This gear takes the drive off a tiny solar motor in a toy gearbox and turns a crown gear at right angles to it.

1. Ratio 4.25 to 1. The crown gear is acetal and has 34 teeth of module 0.5, which lie between 8.28 and 9.38 mm from its axis.
2. The motor's axis passes 2.8 mm above the crown's disc and 1.65 mm above its tooth tips.
3. The motor shaft is plain, 1 mm thick, and ends 7 mm from the crown's axis. It stands 5 mm out of the motor's face, the first 0.5 mm inside a boss.
4. It runs at 6,000 rpm with 0.25 mN·m, and must hold on the shaft at 0.55 mN·m when stalled.
5. It is pushed on by hand, once, without glue.
6. 100,000 a year.

A ratio of 4.25 against 34 teeth means 8 teeth. I mould them in acetal, which has low friction and wears well. Against the crown's acetal it would squeak and wear if it ran dry, so the teeth get a drop of the kit's oil. A profile shift of 0.3 thickens the roots, which so small a count would otherwise leave thin.

The addendum is trimmed to 0.95, so the tip radius is 2.63 mm and clears the crown's disc by 0.17 mm. The root radius of 1.48 mm clears the crown's tooth tips by as much. The teeth are 3 mm long and reach past the crown's teeth at both ends.

Behind them a 5.3 mm collar, 1.2 mm long, lengthens the pinion to 4.2 mm of the 4.5 mm of free shaft. Past the lead-in, 4 mm of that grips. The collar also takes the gate, away from the teeth.

The bore is a square with rounded corners, 0.9 mm across its flats. The flats crush by 0.1 mm on the shaft and the corners give the plastic room, so the thin root isn't split.

CAD program (build123d, mm):

```python
"""Motor pinion. The origin is where the collar meets the teeth, 2 mm from the motor's face; Z points along the shaft to the crown's axis."""

import math
from build123d import *

def polar(radius, angle, about=(0, 0)):
    return about[0] + radius * math.cos(math.radians(angle)), about[1] + radius * math.sin(math.radians(angle))


DRAFT = 1
FAST_CRUSH = 0.2  # across the ribs of a push fit that is made once; this small bore takes half of it
INNER_M = 0.5
MOTOR_Z = 8
MOTOR_SHIFT = 0.3
BACKLASH, DEDENDUM = 0.16, 1.35  # of a module; the backlash is that of a pair
MOTOR_SHAFT_D = 1
MOTOR_PINION_L = 3
MOTOR_COLLAR_L = 1.2


def outline(corners, plane=Plane.XY):
    """A face through corners (x, y), of which those given as (x, y, radius) are rounded."""
    area = sum(a[0] * b[1] - a[1] * b[0] for a, b in zip(corners, [*corners[1:], corners[0]]))
    with BuildSketch(plane) as sketch:
        Polygon(*[corner[:2] for corner in corners][::1 if area > 0 else -1], align=None)
        for x, y, radius in (corner for corner in corners if len(corner) == 3):
            fillet(sketch.vertices().sort_by_distance((x, y, 0))[0], radius)
    return sketch.sketch


class Slab(BasePartObject):
    """An outline extruded from z0 to z1; its sides lean in by the draft."""

    def __init__(self, corners, z0, z1, lean=DRAFT, rotation=(0, 0, 0), mode=Mode.ADD):
        with BuildPart(mode=Mode.PRIVATE) as slab:
            extrude(outline(corners, Plane.XY.offset(z0)), amount=z1 - z0)
            if lean:
                sides = [face for face in slab.faces() if abs(face.normal_at().Z) < 0.5]
                draft(sides, Plane((0, 0, z0), z_dir=(0, 0, z1 - z0)), lean)
        super().__init__(slab.part, rotation=rotation, mode=mode)


class Turned(BasePartObject):
    """A profile (radius, z) revolved about Z."""

    def __init__(self, profile, rotation=(0, 0, 0), mode=Mode.ADD):
        with BuildPart(mode=Mode.PRIVATE) as turned:
            revolve(outline(profile, Plane.XZ), Axis.Z)
        super().__init__(turned.part, rotation=rotation, mode=mode)


class Post(Turned):
    """A round boss or hole from z0 to z1, which narrows by the draft."""

    def __init__(self, d, z0, z1, lean=DRAFT, rotation=(0, 0, 0), mode=Mode.ADD):
        super().__init__([(0, z0), (d / 2, z0), (d / 2 - abs(z1 - z0) * math.tan(math.radians(lean)), z1), (0, z1)], rotation, mode)


class RibbedBore(BasePartObject):
    """A polygon hole for a round peg, with a lead-in at z0: its flats are crush ribs, and its corners give them room."""

    def __init__(self, d, z0, z1, ribs, crush, lead=0.3):
        corner = (d - crush) / 2 / math.cos(math.pi / ribs)
        with BuildPart(mode=Mode.PRIVATE) as bore:
            Slab([(*polar(corner, 360 * (k + 0.5) / ribs), d / 5) for k in range(ribs)], z0, z1, 0)
            Post(d + 2 * lead, z0, z0 + math.copysign(lead + crush, z1 - z0), 45)
        super().__init__(bore.part, mode=Mode.SUBTRACT)


class Teeth(BasePartObject):
    """An involute spur gear of 20 degrees from z0 to z1, with a tooth on +X."""

    def __init__(self, module, count, shift, z0, z1, addendum=1):
        pressure, pitch = math.radians(20), module * count / 2
        base, root, tip = pitch * math.cos(pressure), pitch - module * (DEDENDUM - shift), pitch + module * (addendum + shift)

        def half(radius):
            roll = math.acos(base / radius)
            return math.degrees((math.pi / 2 + 2 * shift * math.tan(pressure) - BACKLASH / 2) / count + math.tan(pressure) - pressure - math.tan(roll) + roll)

        foot = max(root, base)
        flank = [(radius, half(radius)) for radius in (foot, (foot + tip) / 2, tip)]
        edges, step = [], 360 / count
        for tooth in (k * step for k in range(count)):
            for way in (-1, 1):
                edges.append(Edge.make_three_point_arc(*[polar(r, tooth + way * a) for r, a in flank]))
                if root < foot:
                    edges.append(Edge.make_line(polar(root, tooth + way * half(foot)), polar(foot, tooth + way * half(foot))))
            edges.append(Edge.make_three_point_arc(*[polar(tip, tooth + way * half(tip)) for way in (-1, 0, 1)]))
            edges.append(Edge.make_three_point_arc(*[polar(root, tooth + a) for a in (half(foot), step / 2, step - half(foot))]))
        super().__init__(Solid.extrude(Face(Wire(edges)).moved(Pos(0, 0, z0)), (0, 0, z1 - z0)))


with BuildPart() as pinion:
    Teeth(INNER_M, MOTOR_Z, MOTOR_SHIFT, 0, MOTOR_PINION_L, addendum=0.95)
    Post(5.3, 0, -MOTOR_COLLAR_L)
    RibbedBore(MOTOR_SHAFT_D, -MOTOR_COLLAR_L, MOTOR_PINION_L, ribs=4, crush=FAST_CRUSH / 2, lead=0.2)

result = pinion.part
```
